- The closed body under a robot's tilting deck. It holds the electronics, hangs between two links and carries the battery.
- Datum: the tilt axis and the robot's middle plane.
- Left: a hollow pin, 31.94 mm, enters from 138.5 mm out. The link's head, 84 mm across, turns from 143 to 173 mm.
- Right: a reducer, 156 mm across, with a 114 mm pilot seats at 70 mm, with twelve M8 screws on a 140 mm circle, 15 mm of thread each, and two 8 mm dowels. The link's head turns from 126 to 160 mm.
- Above: a deck plate, 72 mm over the axis, closes the body.
- Below: battery guides on a flat face 67 mm under the axis, with M6 screws 118 mm left and 58 mm right.
- Inside: computer, radio, contactor (64 mm high), power board, motor amplifier. The reducer's motor, up to 112 mm across, reaches in through the right wall to 40 mm left.
- Rear: a battery socket 30 mm left and 44 mm under the axis, on a flat face 100 mm behind it; a user panel on the middle plane, 24 mm over the axis; a stop button 104 mm left, level with the axis.
- Front: an M16 camera 30 mm left and 24 mm over the axis, and an M16 plug 112 mm left and 35 mm over it.
- Under the front floor: two rests, 114 mm left and 54 mm right, on two M5 screws each.
- On the skirts: covers at 188 mm left and 185 mm right, on six M4 screws each.
- An antenna's socket and lead hang from the deck plate 165 mm right and 134 mm behind the axis.
- Torque at the reducer: 1,050 N m, at most 1,330.
- Rain and mud. 40 a year.

The link heads leave a narrow middle, so the tub is a keel from 141 mm left to 74 mm right, with flanges that reach out over the links to carry the deck. Skirts hang outside the links.

It is deep, open at the top and full of bosses. Milled from a block it would be mostly chips. I cast it in sand from A356 with 7 mm walls, 1.2 degrees of draft toward the floor, and 2.5 mm of stock on its top and its lowest face.

The wall at the reducer is at least 16 mm thick, because M8 in cast aluminium wants about twice its diameter in thread. At 1,330 N m the bolt circle carries 1,330 / 0.07 = 19 kN. Twelve screws at 16 kN each and a friction of 0.15 hold 29 kN, and the dowels back them up.

The pin's boss is about 30 mm long, and retaining compound fills the 0.06 mm round the pin, so that the pin cannot rock. The floor steps down in the middle to meet the battery guides, which also makes a well for the amplifier. Each unit stands on a milled seat.

The screw holes in the floor, the end walls and the reducer's wall run right through. So do three of the six for the guides, which are drilled 12.5 mm deep where less than 10 mm of metal stands. Left dry they would let in rain and mud, so I set every screw there in sealing threadlocker, and bed the rests and the units on the end walls in sealant. The reducer gets its sealant round the pilot only, so that its face stays dry for the friction.

The model, in CadQuery:

```python
"""Tub.

x runs to the rear from the drive axle, y to the robot's right from its middle plane, and z up from the ground.
The tilt axis, the brief's datum, lies at TILT: x = 385.7, z = 400.7.
"""

import math
import cadquery as cq


def polar(radius, angle, x=0, y=0):
    return x + radius * math.cos(math.radians(angle)), y + radius * math.sin(math.radians(angle))


def grid(xs, ys):
    return [(x, y) for x in xs for y in ys]


def corners(dx, dy, x=0, y=0):
    return grid((x - dx / 2, x + dx / 2), (y - dy / 2, y + dy / 2))


LEFT, RIGHT = SIDES = (-1, 1)
PITCH = {3: 0.5, 4: 0.7, 5: 0.8, 6: 1, 8: 1.25}
CLEARANCE = {3: 3.4, 4: 4.5, 5: 5.5, 6: 6.6, 8: 9}
LEAD_IN = 0.5
TIGHT = -0.02
STOCK, DRAFT, CAST_WALL = 2.5, 1.2, 7  # sand castings
TILT_GEAR = dict(pilot=114, screws=[polar(70, a + b) for a in (0, 180) for b in range(-40, 41, 16)], dowels=[polar(70, 56), polar(70, 124)])
SWING, STOW, LINK = (-20, 292), 15, 420
TILT = polar(LINK, STOW, *SWING)
LINK_Y = -30
LINK_T = 24
LINK_FOOT = 72
HEAD_D = 84
TILT_PIN_D = 32
TILT_PIN_FACE = -138.5
TILT_PIN_BOSS = -110
TILT_PIN_END = -103
TUB_TOP = 473
TUB_FLOOR = 378
WELL_FLOOR = 334
FLOOR_T = 8
KEEL, WELL_X, TUB_X, SKIRT_Z, SOCKET_X = (75, 584, -141, 74), (280, 490), 140, 375, 486
TUB_COVER_U = {LEFT: 188, RIGHT: 185}
TILT_FACE_Y = 70
TILT_WALL_Y = 54
ANTENNA_BOX, ANTENNA_BOX_Z = (490, 560, 140), 436
TUB_COVER_X, TUB_COVER_Z, TUB_COVER_SCREWS = {LEFT: 356, RIGHT: TILT[0]}, 400, grid((-93, 93), (-12, 20, 52))
DECK_SCREWS = [*grid((160, 262, 508, 566), (-160, 97)), *grid([66], (-110, 45))]
COMPUTER, POWER_BOARD, TILT_SERVO, RADIO, CONTACTOR = (195, -80), (195, 14), (TILT[0], -65), (533, -56), (533, 30)
COMPUTER_SCREWS, RADIO_SCREWS, CONTACTOR_SCREWS = corners(130, 70), grid([0], (-44, 44)), grid((-28, 28), [0])
STOP_BOX, PANEL, CAMERA, CAMERA_PLUG, SOCKET = (-104, 400), (0, 425), (LINK_Y, 425), (-112, 436), (LINK_Y, 357)
STOP_SCREWS, PANEL_SCREWS, SOCKET_SCREWS = [(22, -6), (-16, 22)], corners(108, 40), grid((-26, 26), [0])
DECK_REST_YS = [LINK_Y + s * (LINK_FOOT + LINK_T / 2) for s in SIDES]
DECK_REST_SCREWS = grid((98, 112), [0])
GUIDE_X = 387
GUIDE_SCREWS = grid((-50, 0, 50), [88])
ANTENNAS = [(512, 50), (520, 165)]
SERVO_SCREWS = corners(60, 42)
POWER_SIZE = (150, 76)
POWER_SCREWS = grid((-70, 30, 70), (-33, 33))


def rect(x0, x1, y0, y1, r):
    """The corners (x, y, radius) of a rounded rectangle, counterclockwise."""
    return [(x0, y0, r), (x1, y0, r), (x1, y1, r), (x0, y1, r)]


def section(points, z):
    """The closed wire at height z of a drafted, square-cornered outline given at the top of the stock."""
    inset = (TUB_TOP + STOCK - z) * math.tan(math.radians(DRAFT))
    path = cq.Workplane("XY", origin=(0, 0, z))
    for k, (x, y, r) in enumerate(points):
        corner = cq.Vector(x, y, 0)
        back = (cq.Vector(*points[k - 1][:2], 0) - corner).normalized()
        on = (cq.Vector(*points[(k + 1) % len(points)][:2], 0) - corner).normalized()
        centre = corner + (back + on) * r
        radius = r - inset * on.cross(back).z  # inner corners grow on the way down
        start = centre - on * radius
        path = path.lineTo(start.x, start.y) if k else path.moveTo(start.x, start.y)
        path = path.threePointArc(centre - (back + on).normalized() * radius, centre - back * radius)
    return path.close().val()


def drafted(points, bottom):
    """A solid that narrows downwards from the tub's top with the casting's draft."""
    return cq.Workplane(obj=cq.Solid.makeLoft([section(points, TUB_TOP), section(points, bottom)], True))


def block(x0, x1, y0, y1, z0, z1):
    return cq.Workplane("XY").box(x1 - x0, y1 - y0, z1 - z0, centered=False).translate((x0, y0, z0))


def holes(points, d, top, bottom, plane="XY"):
    """The cutter for plain holes, between two heights over the plane."""
    return cq.Workplane(plane).workplane(offset=bottom).pushPoints(points).circle(d / 2).extrude(top - bottom)


def moved(points, x, y):
    return [(x + px, y + py) for px, py in points]


def tub_wall(way, y, z):
    """A plane on the tub's drafted rear (1) or front (-1) wall."""
    lean = math.radians(DRAFT)
    return cq.Plane(
        origin=(KEEL[way > 0] - way * (TUB_TOP + STOCK - z) * math.tan(lean), y, z),
        xDir=(0, way, 0),
        normal=(way * math.cos(lean), 0, -math.sin(lean)),
    )


def socket_face():
    return cq.Plane(origin=(SOCKET_X, *SOCKET), xDir=(0, 1, 0), normal=(1, 0, 0))


def tub_seats():
    """The milled seats on the tub's floors: length, width, place and height."""
    floor = TUB_FLOOR + FLOOR_T
    return [
        (148, 88, COMPUTER, floor),
        (POWER_SIZE[0] + 8, POWER_SIZE[1] + 8, POWER_BOARD, floor),
        (70, 108, RADIO, floor),
        (72, 60, CONTACTOR, floor),
        (74, 55, TILT_SERVO, WELL_FLOOR + FLOOR_T),
    ]


TUB_SIDES, TUB_WINGS = (-TUB_COVER_U[LEFT] - 3, TUB_COVER_U[RIGHT] + 3), [(TUB_X, TILT[0] - 81), (TILT[0] + 81, KEEL[1])]


def tub_body():
    """The casting's outside."""
    (x0, x1, y0, y1), (left, right), flange = KEEL, TUB_SIDES, TUB_TOP - 10
    body = (
        drafted(rect(x0, x1, y0, y1, 12), TUB_FLOOR)
        .union(drafted(rect(*WELL_X, y0, y1, 12), WELL_FLOOR))
        .union(drafted(rect(TUB_X, x1, left, left + 12.5, 4), SKIRT_Z))  # the links swing between it and the keel
        .union(drafted(rect(x0 - 18, TUB_X, y0, y1, 12), flange))
        .union(drafted(rect(TUB_X, x1, left, y0 + 20, 4), flange))
    )
    for a, b in TUB_WINGS:
        body = body.union(drafted(rect(a, b, y1 - 20, right - 6, 4), flange))
        body = body.union(drafted(rect(a, b, right - 12.5, right, 4), SKIRT_Z))
    return body.union(drafted(rect(*ANTENNA_BOX, right - 4, 8), ANTENNA_BOX_Z))


def well_mouth():
    """The well's outline, round the tilt pin's boss and the tilt gear's wall."""
    x0, x1 = WELL_X[0] - 2 + CAST_WALL, WELL_X[1] - CAST_WALL
    y0, y1 = KEEL[2] + CAST_WALL, KEEL[3] - 10
    x = TILT[0]
    return [
        (x0, y0, 14),
        (x - 26, y0, 3.5), (x - 26, TILT_PIN_BOSS, 6), (x + 26, TILT_PIN_BOSS, 6), (x + 26, y0, 3.5),
        (x1, y0, 14),
        (x1, y1, 14),
        (x + 79, y1, 3.5), (x + 79, TILT_WALL_Y, 5), (x - 79, TILT_WALL_Y, 5), (x - 79, y1, 3.5),
        (x0, y1, 14),
    ]


def antenna_box_mouth():
    x0, x1, y0 = ANTENNA_BOX
    return rect(x0 + CAST_WALL, x1 - CAST_WALL, y0 + CAST_WALL, TUB_SIDES[1] - 10, 8)


def tub_rooms():
    """The well, with the shallower rooms before and behind it."""
    x0, x1, y0, y1 = KEEL
    ends = drafted(
        rect(x0 + CAST_WALL, x1 - CAST_WALL, y0 + CAST_WALL, y1 - 10, 14), TUB_FLOOR + FLOOR_T + 1.5
    ).cut(block(TILT[0] - 83, TILT[0] + 83, y0, y1, TUB_FLOOR, TUB_TOP + STOCK))
    return drafted(well_mouth(), WELL_FLOOR + FLOOR_T + 1.5).union(ends)


def tub_cover_screws(side):
    return moved(TUB_COVER_SCREWS, TUB_COVER_X[side], TUB_COVER_Z)


def make_tub():
    """Many of its screw holes run right through: their screws are set in sealing threadlocker"""
    floor, well_floor = TUB_FLOOR + FLOOR_T, WELL_FLOOR + FLOOR_T
    tub = (
        tub_body()
        .cut(drafted(antenna_box_mouth(), ANTENNA_BOX_Z + CAST_WALL))
        .cut(tub_rooms())
        .cut(block(SOCKET_X, SOCKET_X + 10, KEEL[2], KEEL[3], WELL_FLOOR, TUB_FLOOR - 2))
    )
    for length, width, at, z in tub_seats():
        tub = tub.cut(cq.Workplane("XY", origin=(*at, z)).rect(length, width).extrude(1.5).edges("|Z").fillet(11))

    # Faces for the tilt gear and the side covers
    x, z = TILT
    tub = tub.cut(block(x - 79, x + 79, TILT_FACE_Y, KEEL[3] + 2, z - 200, z + 200))
    for side in SIDES:
        y0, y1 = sorted((side * TUB_COVER_U[side], side * 200))
        tub = tub.cut(block(TUB_COVER_X[side] - 103, TUB_COVER_X[side] + 103, y0, y1, z - 200, z + 200))

    # Holes along y; heights over XZ are -y
    tub = (
        tub.cut(holes(tub_cover_screws(LEFT), 4, TUB_COVER_U[LEFT], 178, "XZ"))
        .cut(holes(tub_cover_screws(RIGHT), 4, -175, -TUB_COVER_U[RIGHT], "XZ"))
        .cut(holes([TILT], HEAD_D + 6, 200, 175, "XZ"))  # lets the boring bar, the pin and the link's cap through
        .cut(holes([TILT], 44, 145, -TILT_PIN_FACE, "XZ"))
        .cut(holes([TILT], TILT_PIN_D, -TILT_PIN_FACE, -TILT_PIN_END, "XZ"))
    )
    lead_in = cq.Solid.makeCone(
        TILT_PIN_D / 2 + LEAD_IN, TILT_PIN_D / 2, LEAD_IN, pnt=cq.Vector(x, TILT_PIN_FACE, z), dir=cq.Vector(0, 1, 0)
    )
    tub = (
        tub.cut(cq.Workplane(obj=lead_in))
        .cut(holes([TILT], TILT_GEAR["pilot"], 5 - TILT_WALL_Y, -TILT_FACE_Y, "XZ"))
        .cut(holes(moved(TILT_GEAR["screws"], *TILT), 8, 5 - TILT_WALL_Y, -TILT_FACE_Y, "XZ"))
        .cut(holes(moved(TILT_GEAR["dowels"], *TILT), 8 + TIGHT, 10 - TILT_FACE_Y, -TILT_FACE_Y, "XZ"))
    )

    # Holes along z
    deck_rests = [p for y in DECK_REST_YS for p in moved(DECK_REST_SCREWS, 0, y)]
    guides = [(GUIDE_X + dx, LINK_Y + s * u) for dx, u in GUIDE_SCREWS for s in SIDES]
    power = [(POWER_BOARD[0] - px, POWER_BOARD[1] - py) for px, py in POWER_SCREWS]
    others = moved(COMPUTER_SCREWS, *COMPUTER) + moved(RADIO_SCREWS, *RADIO) + moved(CONTACTOR_SCREWS, *CONTACTOR)
    tub = (
        tub.cut(holes(deck_rests, CLEARANCE[5], floor + 1.5, TUB_FLOOR))
        .cut(holes(DECK_SCREWS, 6, TUB_TOP, TUB_TOP - 10))
        .cut(holes(guides, 6, WELL_FLOOR + 10.5, WELL_FLOOR))
        .cut(holes(guides, 6 - PITCH[6], WELL_FLOOR + 10.5 + 2 * PITCH[6], WELL_FLOOR))  # the tap drill's run-out
        .cut(holes(moved(SERVO_SCREWS, *TILT_SERVO), 3, well_floor, WELL_FLOOR))
        .cut(holes(power, 3, floor, TUB_FLOOR))
        .cut(holes(others, 4, floor, TUB_FLOOR))
    )

    # Holes in the end walls
    for plane, screws, d in (
        (tub_wall(1, *STOP_BOX), STOP_SCREWS, 12),
        (tub_wall(1, *PANEL), PANEL_SCREWS, 22),
        (socket_face(), SOCKET_SCREWS, 22),
    ):
        tub = tub.cut(holes(screws, 4, 0, -12.5, plane)).cut(holes([(0, 0)], d + 0.5, 0, -12.5, plane))
    for at in (CAMERA, CAMERA_PLUG):
        tub = tub.cut(holes([(0, 0)], 16, 0, -12.5, tub_wall(-1, *at)))

    # for the far antenna's lead
    return tub.cut(block(ANTENNAS[1][0] + 16, ANTENNAS[1][0] + 26, 40, 150, TUB_TOP - 6, TUB_TOP))


result = make_tub()
```
